Please design the ring that carries the wrist bearing and the gear on one prong of a robot's forearm. Sizes are mm, measured outward from the forearm's middle plane along the wrist axis.

The prong has a 50 bore from 32.5 to a seat at 38.5, then a 62.6 recess, with eight M2.5 threads on a 56 circle. The bearing, 40 x 50 x 6, sits in the wrist from 25 to 31; your part holds its inner ring and presses it inward by 0.04 for preload. A like bearing sits at the other prong; under the flange of the journal there goes a shim, picked at assembly from a set of 0.2 to 0.8 in steps of 0.02. No press reaches that ring at assembly. The gear's toothed ring, 50 across and 6 wide, seats at 41.5 with six M3 on a 44 circle and an O-ring, 37.5 inside and 0.8 thick. A thin gear cup, 35.6 across, turns inside your part.

Peak torque is 23 N m. The gear must run true to the bearing, and the part must come out again for repairs. We make 300 arms a year.

Between the turning cup and the bearing's 40 mm bore there is little room. With a 36.8 mm bore the bearing seat has a wall of only 1.6 mm. That calls for steel; I use C45, turned, drilled and blackened.

The bearing seat, the pilot in the prong and the recess for the gear ring lie on one axis, and the second chucking is clocked true to the first. Pilot and bearing seat have only 0.004 mm of play: the bearing slides on by hand, yet the gear stays centred. A shoulder, 42.5 mm across, pushes the inner ring. As drawn it ends at 30.96, 0.04 mm past the ring's face, but bearings and castings vary by more than that. The shim at the other prong therefore sets the preload: it is picked so that the flange screws spring each prong by 0.04 mm after the end float is gone.

The flange is 62 mm across and 4.7 mm thick. Its eight screws share 23 / 0.028 = 820 N, about 100 N each. Two M2.5 threads between them jack the carrier out of its close bore. A rebate at the bore's edge takes the O-ring.

The model, in build123d:

```python
"""J5 carrier."""

import math
from collections import namedtuple
from build123d import *

NEAR, FAR = -1, 1  # the two sides of the arm
LEAD = 0.5  # lead-in chamfer
FIT = 0.04  # play of a pilot, taken off the shaft
CLOSE = 0.004  # that of a pilot which centres a strain wave gear; it is turned to suit its measured bore
PITCH = {2.5: 0.45, 3: 0.5, 4: 0.7, 5: 0.8, 8: 1.25, 10: 1.5, 12: 1.75}
CLEAR = {2.5: 2.9, 3: 3.4, 4: 4.5, 5: 5.5}
POINT, MARK_POINT = math.tan(math.radians(20)), math.tan(math.radians(31))  # of a 140 and of a 118 degree drill, per mm of radius
ORing = namedtuple("ORing", "bore cord depth width")  # and its groove, from the bore outward
CUP_RING = ORing(37.5, 0.8, 0.6, 1.1)
CUP_OD = 50
CUP_PCD = 44
CUP_DEPTH = 18.5
BELT_PITCH = 5
BELT_LAND = 0.57
GROOVE_R, GROOVE_DEPTH, GROOVE_FLARE, GROOVE_TIP = 1.6, 2.16, 6, 0.5  # its pulley's tooth space: root radius, depth, lean of a flank, tip radius
J5_BEARING = (40, 50, 6)
PRONG_BOSS = 32.5
J5_SEAT = 38.5
J5_FLANGE = 62
J5_FLANGE_T = 4.7
J5_PILOT = 50
J5_PCD = 56
J5_CUP_OUT = 23
J5_PRELOAD = 0.04
WRIST_OUT = 31


def flank(way, out, at=(0, 0)):
    """The face on one side of a link, looking outward, with its origin at (x, z)."""
    return Plane((at[0], way * out, at[1]), x_dir=(1, 0, 0), z_dir=(0, way, 0))


def under(z, at=(0, 0)):
    return Plane((*at, z), x_dir=(1, 0, 0), z_dir=(0, 0, -1))


def polar(r, angle, at=(0, 0)):
    return at[0] + r * math.cos(math.radians(angle)), at[1] + r * math.sin(math.radians(angle))


def ring(pcd, count, start=0):
    return [polar(pcd / 2, start + 360 * k / count) for k in range(count)]


def tangents(circles, inset=0):
    """The straight runs of a band that is laid anticlockwise round the circles."""
    rounds = [(Vector(x, y), r - inset) for x, y, r in circles]
    runs = []
    for (a, ra), (b, rb) in zip(rounds, rounds[1:] + rounds[:1]):
        turn = math.atan2((b - a).Y, (b - a).X) - math.acos((ra - rb) / (b - a).length)
        out = Vector(math.cos(turn), math.sin(turn))
        runs.append((a + out * ra, b + out * rb))
    return runs


def outline(shape, inset=0):
    """The face inside that band; a shape may also be a function of the inset."""
    if callable(shape):
        return shape(inset)
    runs, edges = tangents(shape, inset), []
    for (p, q), (s, _) in zip(runs, runs[1:] + runs[:1]):
        edges += [Edge.make_line(p, q), Edge.make_tangent_arc(q, q - p, s)]
    return Face(Wire(edges))


def broken(profile):
    """A turned profile of (r, z) or (r, z, chamfer), with its chamfers drawn."""
    points = []
    for a, p, b in zip(profile[-1:] + profile[:-1], profile, profile[1:] + profile[:1]):
        here = Vector(*p[:2])
        cut = [here + (Vector(*n[:2]) - here).normalized() * p[2] for n in (a, b)] if len(p) > 2 and p[2] else [here]
        points += [(v.X, v.Y) for v in cut]
    return points


def turned(profile, on=Plane.XY):
    with BuildPart() as body:
        with BuildSketch(Plane(on.origin, x_dir=on.x_dir, z_dir=-on.y_dir)):
            Polygon(*broken(profile), align=None)
        revolve(axis=Axis(on.origin, on.z_dir))
    return body.part


Holes = namedtuple("Holes", "name face spots d depth kind head pitch", defaults=("drill", None, None))


def lead_of(holes):
    return holes.pitch or PITCH[holes.d]


def drilled(holes):
    """Diameter and depth of the drill that opens these holes."""
    if holes.kind == "tap":
        return round(holes.d - lead_of(holes), 2) if holes.d != 8 else 6.8, holes.depth + 2 * lead_of(holes)
    return (holes.d - 0.2, holes.depth + 1) if holes.kind == "ream" else (holes.d, holes.depth)


def hole_shape(holes):
    (core, deep), r = drilled(holes), holes.d / 2
    mouth = [(0, 0), (r, 0)]
    if holes.head:
        head, sunk = holes.head[0] / 2, holes.head[1]
        mouth = [(0, 3), (head, 3), (head, -sunk), (r, -sunk if sunk else r - head)]
    foot = [(r, -holes.depth), (core / 2, -holes.depth)] if deep > holes.depth else []
    return turned([*mouth, *foot, (core / 2, -deep), (0, -deep - (MARK_POINT if holes.kind == "mark" else POINT) * core / 2)])


def hole_tools(*patterns):
    return [holes.face.location * Pos(*spot) * tool for holes in patterns for tool in [hole_shape(holes)] for spot in holes.spots]


def pitch_r(teeth):
    return teeth * BELT_PITCH / (2 * math.pi)


J5_FLANGE_HOLES = {way: Holes("J5 flange", flank(way, J5_SEAT), ring(J5_PCD, 8, 22.5), 2.5, 7, "tap") for way in (NEAR, FAR)}
J5_BEARING_OUT = WRIST_OUT - J5_BEARING[2]
CUP_ROOM = 37
Round = namedtuple("Round", "profile holes teeth channels", defaults=((), None, ()))  # teeth: count, lower and upper end


def tip_r(teeth):
    return round(pitch_r(teeth) - BELT_LAND, 2)


def tooth_space(teeth):
    """One HTD 5M space on +x: a round root, two flared flanks and the radii of the tips; it is closed outside the pulley."""
    tip = tip_r(teeth)
    root, flank_way, across = Vector(tip - GROOVE_DEPTH + GROOVE_R, 0), Vector(*polar(1, GROOVE_FLARE)), Vector(*polar(1, GROOVE_FLARE + 90))
    beside = root.dot(across) + GROOVE_R + GROOVE_TIP
    corner = across * beside + flank_way * math.sqrt((tip - GROOVE_TIP) ** 2 - beside ** 2)
    outside = corner.normalized() * (tip + GROOVE_R + 0.05)
    return [(root.X, 0, GROOVE_R), (corner.X, -corner.Y, -GROOVE_TIP), (outside.X, -outside.Y, GROOVE_R), (outside.X, outside.Y, GROOVE_R), (corner.X, corner.Y, -GROOVE_TIP)]


def grooves(teeth, low, high):
    """What is cut from a blank to leave a pulley's teeth, the first space on +x."""
    with BuildPart() as cutters:
        with BuildSketch(Plane.XY.offset(low)):
            with PolarLocations(0, teeth):
                add(outline(tooth_space(teeth)))
        extrude(amount=high - low)
    return cutters.part


def channel_shape(channel):
    inner, outer, low, high = channel
    return turned([(inner, low), (outer, low), (outer, high), (inner, high)])


def rebate(o_ring, inner, face, way, gap=0):
    """Corners of an O-ring's room at the edge of a bore, from the bore to a face that looks that way along z."""
    floor, wall = face - way * (o_ring.depth - gap), o_ring.bore / 2 + o_ring.width
    return [(inner, floor), (wall, floor), (wall, face)]


def through(name, top, bottom, spots, m):
    """Clearance holes from the level top to the level bottom."""
    return Holes(name, Plane.XY.offset(top) if top > bottom else under(top), spots, CLEAR[m], abs(top - bottom) + 0.3)


def spigot(d, play=FIT):
    return (d - play) / 2


Seating = namedtuple("Seating", "pilot seat gap")
PRELOADED = Seating(CLOSE, CLOSE, -J5_PRELOAD)


def journal_outside(flange, seat, thickness, pilot, inner, bearing, top, fits):
    """Flange, pilot in the cheek, shoulder, and seat of the bearing, whose outer face is at top."""
    r, d, shoulder = spigot(pilot, fits.pilot), spigot(bearing[0], fits.seat), bearing[0] / 2 + (bearing[1] - bearing[0]) / 8
    return [(flange / 2, seat + thickness, LEAD), (flange / 2, seat, 0.3), (r, seat), (r, inner, LEAD), (shoulder, inner), (shoulder, top + fits.gap), (d, top + fits.gap), (d, top - bearing[2], LEAD)]


def journal_holes(seat, thickness, screws):
    """Two of its screws, turned into the threads between the holes, jack it out."""
    first = Vector(screws.spots[0])
    jacks = ring(2 * first.length, 2, math.degrees(math.atan2(first.Y, first.X)) + 180 / len(screws.spots))
    return [through("cheek", seat + thickness, seat, screws.spots, screws.d), Holes("jacking", Plane.XY.offset(seat + thickness), jacks, screws.d, thickness + 1.1, "tap")]


J5_SUPPORT = (J5_PILOT, PRONG_BOSS, J5_BEARING, WRIST_OUT, PRELOADED)
J5_SPLINE_OUT = J5_CUP_OUT + CUP_DEPTH
J5_TOP = J5_SEAT + J5_FLANGE_T
SPLINE_SPOTS = ring(CUP_PCD, 6, 30)
J5_SPLINE_HOLES = Holes("circular spline", Plane.XY.offset(J5_SPLINE_OUT), SPLINE_SPOTS, 3, 5.6, "tap")
J5_CARRIER = Round([*journal_outside(J5_FLANGE, J5_SEAT, J5_FLANGE_T, *J5_SUPPORT), (CUP_ROOM / 2 - 0.1, J5_BEARING_OUT, 0.3), *rebate(CUP_RING, CUP_ROOM / 2 - 0.1, J5_SPLINE_OUT, 1), (CUP_OD / 2, J5_SPLINE_OUT), (CUP_OD / 2, J5_TOP, 0.3)],
                   [*journal_holes(J5_SEAT, J5_FLANGE_T, J5_FLANGE_HOLES[NEAR]), J5_SPLINE_HOLES])
sizes = J5_CARRIER

with BuildPart() as piece:
    add(turned(sizes.profile))
    for channel in sizes.channels:
        add(channel_shape(channel), mode=Mode.SUBTRACT)
    if sizes.teeth:
        add(grooves(*sizes.teeth), mode=Mode.SUBTRACT)
    if sizes.holes:
        add(hole_tools(*sizes.holes), mode=Mode.SUBTRACT)

result = piece.part
```
